- Closes a small water tank for good and forms its filler. The tank works at any lean; air must get in as water leaves, and an overfill must spill outside the machine.
- Datum: filler axis, tank rim at height 0. The tank's walls and the panel's hole stand 17.4 degrees off this axis; going up, they lean toward -x.
- Rim: ABS, flat, 1.0 to 1.3 wide. Outer corners (x, y): (-24.1, -34), (-3.7, -34), (15.7, -14), (15.7, 14), (-0.5, 31), (-16.8, 31), (-24.1, 14); radius 6 at the first and sixth, 12 at the others.
- Cover panel above: hole 14.75, outer face at 8.6, underside at 6.1 where the foam ring bears. Beyond that it is 2 thick and arched, to a radius of 340 along x and 140 along y. A foam ring 2 thick, 14.4 inside and 21 outside, is to seal below it, squeezed by about a third.
- Rubber cap: plug 11.6 across, with a bead that catches behind a 6.0 long neck.
- Vent membrane: 7 mm, self-adhesive.
- As much water as possible. 50,000 a year.

A lid that never opens again can be welded, which saves a gasket and screws. I mould it in ABS like the tank. A ridge 0.3 high and 0.6 wide runs along the middle of the rim; ultrasonic welding melts it down to a seam of 0.18. The program draws the melted seam; the mould is cut from the part with `welded = False`, which has the ridge. A lip inside the rim locates the lid first, but only roughly: it leaves about 0.5 of play each way in y, and where the rim is narrowest, the ridge has just 0.15 to spare on its tighter side. The welding fixture must therefore centre the lid to within 0.15.

The plate is 1.2 thick. Its middle bulges up by 3.3 over 28 x 40, which adds about 3 ml. The top of the bulge also carries the foam ring. From there to the panel is 1.4, so the 2 mm foam is squeezed by 30 %. At the bulge's ends the panel's arch comes down and leaves 0.3.

The neck is 14.4 outside and 11 inside. It ends 0.3 under the panel's face, so an overfill runs off outside. It is 6 long and hangs a little below the bulge's ceiling, which gives the cap's bead an edge to catch. A 2 mm hole beside it, under the membrane, lets air in.

The part in build123d (millimetres):

```python
"""Tank lid. z = 0 on top of its plate, 1.38 above the tank's rim, on the filler's axis. The neck comes up through the panel, so that the tank overflows outside."""

import math
from build123d import *

CROWN_Z = 85
DRAFT = 0.7
CROWN_R, CROSS_R = 340, 140  # the cover panel's arch along and across
TANK_PLAN = [(76, -34, 6), (95.5, -34, 12), (114, -14, 12), (114, 14, 12), (98.5, 31, 12), (83, 31, 6), (76, 14, 12)]  # x, y, corner radius, in the machine's frame, where the filler is at x = CAP_X
TANK_T = 1.2
LID_DEPTH, LID_BULGE, NECK_BORE, NECK_D, NECK_DEPTH, NECK_L, LID_VENT = 7.2, 3.3, 11, 14.4, 0.3, 6, (0, 15)
WELD_INSET, WELD_W, WELD_H, DIRECTOR_H, DIRECTOR_LEAN = 0.5, 0.6, 0.18, 0.3, 40  # the lid's weld, and the energy director that melts down to it
CAP_X = 101.5
FOOT = (Align.CENTER, Align.CENTER, Align.MIN)
CUT = Mode.SUBTRACT


def tan(degrees):
    return math.tan(math.radians(degrees))


def drafted(sketch, root, end, lean=DRAFT):
    """The sketch raised from height root to end, narrowing by the draft."""
    prisms = [Solid.extrude(face.moved(Pos(0, 0, root)), (0, 0, end - root)) for face in sketch.faces()]
    return [p.draft([f for f in p.faces() if abs(f.normal_at().Z) < 0.5], Plane((0, 0, root), z_dir=(0, 0, end - root)), lean) for p in prisms]


def posts(places, d, root, end, mode=Mode.ADD):
    """Drafted round posts, or cored holes, that are d across at their end."""
    radii = d / 2 + abs(end - root) * tan(DRAFT), d / 2
    with Locations(*[(x, y, min(root, end)) for x, y in places]):
        Cone(*(radii if end > root else radii[::-1]), abs(end - root), align=FOOT, mode=mode)


def rounds(places, d, z0, z1, mode=Mode.ADD):
    """Straight pins or holes."""
    with Locations(*[(x, y, z0) for x, y in places]):
        Cylinder(d / 2, z1 - z0, align=FOOT, mode=mode)


def lead_ins(places, d, z, way):
    """Chamfers at the mouths of holes of size d that open at height z, upward (1) or downward (-1)."""
    radii = d / 2 - 0.1, d / 2 + 0.5
    with Locations(*[(x, y, z - 0.2 * way) for x, y in places]):
        Cone(*radii[::way], 0.6, mode=CUT)


def outline(corners):
    """A sketch through corners (x, y, radius)."""
    with BuildSketch() as plan:
        with BuildLine():
            Polyline(*[c[:2] for c in corners], close=True)
        make_face()
        for x, y, r in corners:
            fillet(plan.vertices().sort_by_distance((x, y, 0))[0], r)
    return plan.sketch


def crown_z(x, y=0, depth=0):
    """Height of the arched top, or of a surface so deep under it."""
    reach = CROWN_R - CROSS_R + math.sqrt((CROSS_R - depth) ** 2 - y * y)
    return CROWN_Z - CROWN_R + math.sqrt(reach ** 2 - x * x)


def on_crown(x, depth=0):
    """A frame on the middle line of the arch, square to it."""
    return Pos(x, 0, crown_z(x)) * Rot(0, math.degrees(math.asin(x / CROWN_R)), 0) * Pos(0, 0, -depth)


def tank_plan(inset, depth=None):
    """The tank's outline from above, or as it lies in the sloping plane so deep under the filler."""
    corners = TANK_PLAN
    if depth:
        lean = math.asin(CAP_X / CROWN_R)
        corners = [((x - on_crown(CAP_X, depth).position.X) / math.cos(lean), y, r) for x, y, r in TANK_PLAN]
    with BuildSketch() as plan:
        add(outline(corners))
        if inset:
            offset(amount=-inset)
    return plan.sketch


def lid_bulge(inset):
    with BuildSketch() as plan:
        with Locations((-3.5, 0)):
            RectangleRounded(28 - 2 * inset, 40 - 2 * inset, 9 - inset)
    return plan.sketch


welded = True  # as it sits on the tank; False gives the lid as moulded, with its pointed ridge

seam, neck_top = LID_DEPTH + TANK_T, LID_DEPTH - NECK_DEPTH
high, lean = (WELD_H, DRAFT) if welded else (DIRECTOR_H, DIRECTOR_LEAN)
with BuildPart() as lid:
    add(drafted(tank_plan(WELD_INSET, seam), -TANK_T, -TANK_T - high, lean))  # the ridge that is welded ultrasonically to the tank's rim
    add(drafted(tank_plan(WELD_INSET + WELD_W - high * tan(lean), seam), -TANK_T - high, -TANK_T, lean), mode=CUT)
    extrude(tank_plan(0.25, seam), -TANK_T, dir=(0, 0, 1))
    with BuildSketch(Plane.XY.offset(-TANK_T)):  # the lip that locates it for welding
        add(tank_plan(TANK_T + 0.6, seam))
        add(tank_plan(TANK_T + 1.6, seam), mode=CUT)
    extrude(amount=-0.9)
    add(drafted(lid_bulge(0), 0, LID_BULGE))
    add(drafted(lid_bulge(TANK_T), -TANK_T, LID_BULGE - TANK_T), mode=CUT)
    posts([(0, 0)], NECK_D, LID_BULGE - 0.5, neck_top)
    posts([(0, 0)], NECK_D, LID_BULGE - 0.5, neck_top - NECK_L)
    rounds([(0, 0)], NECK_BORE, -TANK_T, neck_top, CUT)
    lead_ins([(0, 0)], NECK_BORE, neck_top, 1)
    rounds([LID_VENT], 2, 0, LID_BULGE, CUT)

result = lid.part
```
